Two rails form the long upper edges of a bench cabinet that is carried by hand; 1,000 are needed a year. Dimensions run inwards from the side face, down from the top face, and from mid-length. The posts end 15 mm down, each with an M5 screw port 14.5 in and 207 from the middle; only the 386 mm between the posts is free for a full section. A moulded cover over each post hides the screw and hooks under the rail's edge there, 8.15 in and 15 down. A 2 mm side panel, outer face 6 in, reaches up to 10.8 down. The 2 mm lid panel has its edge 41.4 in and its top 1.3 down; M4 studs with 5.5 mm collars hang from it 52 in and 150 from the middle, and the rail is pushed on sideways. A folding handle stands on two 16 mm bases with M5 studs, 26 in and 55 from the middle. One handle may lift 250 N. The lid has an earth lead of its own, and the rail passes that earth on to the handle.

Grooves, lid ledge and handle seat all run along the rail, so one extruded section gives them together. It is 6063-T6, sawn and powder coated, with contact faces left bare for the earth bond.

The outer edge is a hollow box with an 8.5 mm chamfer. A 2.3 mm groove takes the side panel. Further in, a 1 mm lip covers the lid's edge and a ledge carries it. The ledge's two 6.5 mm slots are open at its inner edge, so the rail slides over the studs while the panel enters under the lip. The flange under the handle is 4 mm thick.

Both ends are milled down to tongues, 4 mm thick and 11.85 wide, which lie on the posts. A 250 N lift puts 125 N on each, 14 mm from screw to full section. Taken wholly across the 5.5 mm screw hole, that is 125 x 14 / 16.93 mm³ = 103 MPa, against a yield of about 170 MPa.

The part in build123d (millimetres):

```python
"""Top rail, modelled upside down: x runs inwards from the side face, z down from the top face, and y from mid-length."""

from functools import cache
from build123d import *

WIDTH = 350
DEPTH = 500
MID_Y = DEPTH / 2
FRAME, BEVEL = 15, 8.5  # posts and rails across; the chamfer along the cabinet's four long edges
RIM, BAND = 29, 28  # depth of the plain end frame and of the ribbed band behind it
POST_D = RIM + BAND
BAND_Y = RIM + BAND / 2
WALL = 2  # of the profiles
GROOVE_D = 5
GROOVE_PLAY = 0.3
END_T, SKIN_T = 2.5, 2  # front and rear panels; the other four
END_SET = 3
SIDE_SET = 6
RAIL_W, RAIL_LIP = 46, 1
RAIL_BOX = 20
RAIL_FLANGE = 4
LEDGE = RAIL_LIP + SKIN_T + GROOVE_PLAY
LEDGE_W, LID_STUD_X, LID_STUD_PITCH = 59, 52, 300  # the ledge under the panel is slotted for the lid's studs
SIDE_PORT = (14.5, BAND_Y)
SIDE_TONGUE = (22, 4)
HANDLE_X = 149
HANDLE_SPAN = 110
STUD_HOLE = 6.5
CLEAR = {3: 3.4, 4: 4.5, 5: 5.5}
UP = (Align.CENTER, Align.CENTER, Align.MIN)
CUT, SIDES = Mode.SUBTRACT, (-1, 1)


def drill(points, d, start, end):
    """Holes along z in the piece that is being built."""
    with Locations(*[(x, y, (start + end) / 2) for x, y in points]):
        Cylinder(d / 2, abs(end - start), mode=CUT)


SIDE_L = DEPTH - 2 * (POST_D - SIDE_TONGUE[0])
SIDE_HOLES = [(SIDE_PORT[0], s * (MID_Y - BAND_Y)) for s in SIDES]
HANDLE_HOLES = [(WIDTH / 2 - HANDLE_X, s * HANDLE_SPAN / 2) for s in SIDES]
LID_SLOTS = [(LID_STUD_X, s * LID_STUD_PITCH / 2) for s in SIDES]
CROSS_GROOVE, SIDE_GROOVE = ((back - GROOVE_PLAY / 2, back + panel + GROOVE_PLAY / 2) for back, panel in ((END_SET, END_T), (SIDE_SET, SKIN_T)))


def side_section():
    (near, far), floor, root, roof = SIDE_GROOVE, FRAME - SIDE_TONGUE[1], RAIL_W - GROOVE_D, FRAME - GROOVE_D
    with BuildSketch(Plane.XZ) as section:
        Polygon((BEVEL, 0), (RAIL_W, 0), (RAIL_W, RAIL_LIP), (root, RAIL_LIP), (root, LEDGE), (LEDGE_W, LEDGE), (LEDGE_W, LEDGE + WALL),
                (root - WALL, LEDGE + WALL), (root - 2 * WALL, RAIL_FLANGE), (RAIL_BOX, RAIL_FLANGE), (RAIL_BOX, FRAME),
                (far, FRAME), (far, roof), (near, roof), (near, FRAME), (0, FRAME), (0, BEVEL), align=None)
        Polygon((BEVEL + 1, WALL), (RAIL_BOX - WALL, WALL), (RAIL_BOX - WALL, floor), (far + WALL, floor), (far + WALL, roof - WALL),
                (BEVEL + 1 + 2 * WALL - roof, roof - WALL), align=None, mode=CUT)
    return section.sketch


@cache
def side_rail():
    far, floor = SIDE_GROOVE[1], FRAME - SIDE_TONGUE[1]
    with BuildPart() as rail:
        extrude(side_section(), MID_Y - POST_D, both=True)
        with Locations(((far + RAIL_BOX) / 2, 0, floor)):  # the ends are milled down to tongues
            Box(RAIL_BOX - far, SIDE_L, SIDE_TONGUE[1], align=UP)
        drill(SIDE_HOLES, CLEAR[5], floor, FRAME)
    return rail.part


with BuildPart() as rail:
    add(side_rail())
    drill(HANDLE_HOLES, CLEAR[5], 0, RAIL_FLANGE)
    with BuildSketch(Plane.XY.offset(LEDGE)), Locations(*[(LEDGE_W, y) for _, y in LID_SLOTS]):
        SlotCenterToCenter(2 * (LEDGE_W - LID_STUD_X), STUD_HOLE)
    extrude(amount=WALL, mode=CUT)

result = rail.part
```
